- Joins a bronze worm wheel to the cross shaft of a camera lift, through a bought tolerance ring that slips at 12 N m when a hand or a knock forces the lift.
- Datum: the wheel's middle plane, measured along the shaft.
- Worm wheel: bore 20 mm, from -13.5 to +6.
- Tolerance ring: 18.5 mm inside, 20 mm outside, 16 mm long.
- Shaft: 11.95 mm, with a 4 mm cross hole at +9.8. It is pushed in from the side through 12.2 mm holes, after wheel and clutch are in place.
- The room around them reaches from -14 to +14.
- Closed and greased; slow swings of 84°.
- 150 a year.

The shaft enters through 12.2 mm holes, so the ring's seat can't be part of it. A separate hub with a 12 mm bore waits in the room, and the shaft slides through.

The ring lies in a groove of 18.5 mm diameter, from -11.5 to +4.5. Lands of 19.95 mm at both ends of the groove centre the wheel while the ring slips. A 24 mm collar from +6 outward gives the wheel a stop, so the clutch can be pressed together on the bench.

The collar also holds the cross pin, clear of the wheel. At slip the pin carries 12 / 0.012 = 1,000 N in each shear plane, 80 MPa on 4 mm. The hole is reamed to 3.98 mm, so the pin stays put.

The hub is 27 mm long and leaves 0.5 mm at each end of the room. It is turned from 303 bar; lands, groove and bore come from one chucking, which keeps the wheel true to the shaft.

The part in CadQuery (millimetres):

```python
"""Clutch hub. Slides onto the lift shaft and is pinned to it. The worm wheel grips it through a tolerance ring, which slips under a hand or a knock."""

import cadquery as cq

LEAD_IN = 0.4
RUN = 0.05
SNUG = 0.02
SHAFT_D = 12
CLUTCH_D = (18.5, 20)
CLUTCH_RING = (-11.5, 4.5)
WHEEL_HUB, CLUTCH_COLLAR, CLUTCH_PIN = 13.5, 24, 9.8
WHEEL_HALF = 6

(root, d), (start, end) = CLUTCH_D, CLUTCH_RING
profile = [
    (SHAFT_D / 2, -WHEEL_HUB),
    ((d - RUN) / 2, -WHEEL_HUB),
    ((d - RUN) / 2, start),
    (root / 2, start),
    (root / 2, end),
    ((d - RUN) / 2, end),
    ((d - RUN) / 2, WHEEL_HALF),
    (CLUTCH_COLLAR / 2, WHEEL_HALF),
    (CLUTCH_COLLAR / 2, WHEEL_HUB),
    (SHAFT_D / 2, WHEEL_HUB),
]
hub = (
    cq.Workplane("XZ")
    .polyline(profile)
    .close()
    .revolve(360, (0, 0, 0), (0, 1, 0))
    .faces("<Z or >Z")
    .edges()
    .chamfer(LEAD_IN)
)
pin_hole = (
    cq.Workplane("XZ", origin=(0, 0, CLUTCH_PIN))
    .circle((4 - SNUG) / 2)
    .extrude(CLUTCH_COLLAR, both=True)
)

result = hub.cut(pin_hole)
```
